A vacuum pump has a filter on its intake and another on its exhaust, and one head should serve for both, 6,000 a year. Air always crosses it from right to left and must pass a hanging cartridge from outside to inside. The cartridge is 52 across, 27 inside and 80 long, and hangs on an M6 rod on the head's vertical axis.

Pipes with R 3/4 ends enter left and right on one level axis and screw in 12. Below, a glass jar screws in: thread 66.6 across, pitch 4.23, mouth 56.6, with a flat rubber gasket 3 thick on its rim. The intake side sees full vacuum, the exhaust air up to 130 °C with graphite dust. Keep the air way equal to a 15 mm bore or better.

The air's path makes the shape. The right port opens into an outer ring above the jar, and the left port into a centre tube. Since air crosses the same way on both sides of the pump, the same casting fits both unturned.

The centre tube ends in a 26.6 pilot, 4 long, which centres the cartridge; its shoulder presses on the cartridge's end and seals it. The tube's mouth is 23 across round the 6 mm rod. Further up, beside the 11 mm boss that holds the rod, about 285 mm² is still open, against 177 for a 15 mm bore.

Aluminium die casting gives these cored passages with walls mostly 2.3 to 3.8, and 4.6 to 6 in the centre tube above its pilot, and 6,000 a year carries the tool. The port faces are 73 apart, with thicker pads round the Rp 3/4 threads. The jar's thread is cut up to a relief below the flat gasket seat. Outside, a black powder coat.

The model, in build123d:

```python
"""Filter head."""

from math import radians, tan
from build123d import *

DRAFT = 1
SLOPE = tan(radians(DRAFT))
PORT_D = 26.44
PORT_CORE = 24.2
PORT_TAP = 16.5
PORT_DRILL = 19.5
HEAD_HALF, HEAD_AXIS, PAD_R, PAD_T, RIDGE_R, HEAD_WALL = 36.5, 40, 16.5, 9.5, 15.5, 2.5
SKIRT_R, SKIRT_H, LIP_H, DRUM_R, DRUM_H = 36.5, 19.5, 3, 32.7, 51
JAR_THREAD = 66.6
JAR_SEAT = 16
JAR_RELIEF = (67, 5)
SEAT_R = 29
TUBE_R = 16
TUBE_END = 21
PILOT_L = 4
STUD_D = 6
STUD_BOSS_Z = 38
STUD_GRIP = 10
PORT_BOSS = 14.5
CARTRIDGE_ID = 27
UP = (Align.CENTER, Align.CENTER, Align.MIN)
THREAD_R = JAR_THREAD / 2


def outline(points):
    """A face through (x, y) or (x, y, corner radius)."""
    face = Face(Wire.make_polygon([p[:2] for p in points]))
    for x, y, radius in (p for p in points if len(p) == 3):
        face = face.fillet_2d(radius, [face.vertices().sort_by_distance((x, y, 0))[0]])
    return face if face.normal_at().Z > 0 else -face


def turned(points):
    """A solid about z from its half section."""
    with BuildPart() as part:
        with BuildSketch(Plane.XZ):
            add(outline(points))
        revolve(axis=Axis.Z)
    return part.part


def head_outside():
    with BuildPart() as head:
        with BuildSketch(Plane.YZ.offset(HEAD_HALF - PAD_T)):  # port pads
            add(outline([(-PAD_R - 0.7, LIP_H), (PAD_R + 0.7, LIP_H), (PAD_R, HEAD_AXIS + PAD_R, PAD_R), (-PAD_R, HEAD_AXIS + PAD_R, PAD_R)]))
        extrude(amount=PAD_T)
        fillet(head.faces().sort_by(Axis.X)[-1].edges().sort_by(Axis.Z)[1:], 2)
        mirror(about=Plane.YZ)
        add(turned([(0, 0), (SKIRT_R - 1.5, 0), (SKIRT_R - 1, LIP_H), (SKIRT_R - 0.2, LIP_H), (SKIRT_R - 0.6, SKIRT_H, 2), (DRUM_R, SKIRT_H, 1), (DRUM_R - 0.8, DRUM_H, 2.5), (0, DRUM_H)]))
        with Locations((0, 0, HEAD_AXIS)):
            Cylinder(RIDGE_R, 2 * HEAD_HALF - PAD_T, rotation=(0, 90, 0))
    return head.part


def head_room():
    """Above the jar's seat: the port at +x opens into the outer ring, the one at -x into the centre tube"""
    pilot, tip = CARTRIDGE_ID / 2 - 0.2, TUBE_END - PILOT_L
    roof, bore, boss, lean = HEAD_AXIS + RIDGE_R, pilot - 1.8, STUD_D - 0.5, 0.8
    with BuildPart() as room:
        add(turned([(0, JAR_SEAT), (SEAT_R, JAR_SEAT), (SEAT_R - lean, roof), (TUBE_R + lean, roof), (TUBE_R, TUBE_END), (pilot, TUBE_END), (pilot - 0.5, tip), (0, tip)]))
        boss_end = Plane((HEAD_HALF - PORT_BOSS + 1.5 * SLOPE * HEAD_AXIS, 0, 0), x_dir=(0, -1, 0), z_dir=(-1, 0, -1.5 * SLOPE))
        with BuildSketch(Plane.YZ, boss_end):  # walls round both pipe threads
            low = HEAD_AXIS - RIDGE_R
            add(outline([(-RIDGE_R - 0.5, roof), (0.5 - RIDGE_R, low, RIDGE_R - 0.3), (RIDGE_R - 0.5, low, RIDGE_R - 0.3), (RIDGE_R + 0.5, roof)]))
        extrude(amount=-HEAD_HALF, mode=Mode.SUBTRACT)
        add(turned([(0, tip), (bore, tip), (bore - lean, roof), (boss + lean / 2, roof), (boss, STUD_BOSS_Z), (0, STUD_BOSS_Z)]))
        with BuildSketch(Plane.YZ):  # the roof follows the ridge
            Rectangle(2 * DRUM_R, 2 * (DRUM_H - HEAD_WALL))
            with Locations((0, HEAD_AXIS)):
                Circle(RIDGE_R - HEAD_WALL)
        extrude(amount=DRUM_R, both=True, mode=Mode.INTERSECT)
    return room.part


def head_port(way):
    """The cored passage behind a port."""
    deep = HEAD_HALF - (STUD_D + 1.5 if way < 0 else TUBE_R + 3)
    r = PORT_CORE / 2 - 0.3
    return Plane((way * HEAD_HALF, 0, HEAD_AXIS), z_dir=(way, 0, 0)) * turned([(0, -deep), (r - 2 * SLOPE * deep, -deep), (r + 2 * SLOPE * HEAD_HALF, HEAD_HALF), (0, HEAD_HALF)])


with BuildPart() as head:
    add(head_outside())
    add(head_room(), mode=Mode.SUBTRACT)
    Cylinder(THREAD_R, JAR_SEAT, align=UP, mode=Mode.SUBTRACT)
    with Locations((0, 0, JAR_SEAT - JAR_RELIEF[1])):
        Cylinder(JAR_RELIEF[0] / 2, JAR_RELIEF[1], align=UP, mode=Mode.SUBTRACT)
    with Locations((0, 0, STUD_BOSS_Z)):
        Cylinder(STUD_D / 2, STUD_GRIP + 1.5, align=UP, mode=Mode.SUBTRACT)
    for way in (1, -1):
        add(head_port(way), mode=Mode.SUBTRACT)
        with Locations(Plane((way * HEAD_HALF, 0, HEAD_AXIS), z_dir=(way, 0, 0))):
            Hole(PORT_D / 2, PORT_TAP)
            Hole(PORT_CORE / 2, PORT_DRILL)

result = head.part
```
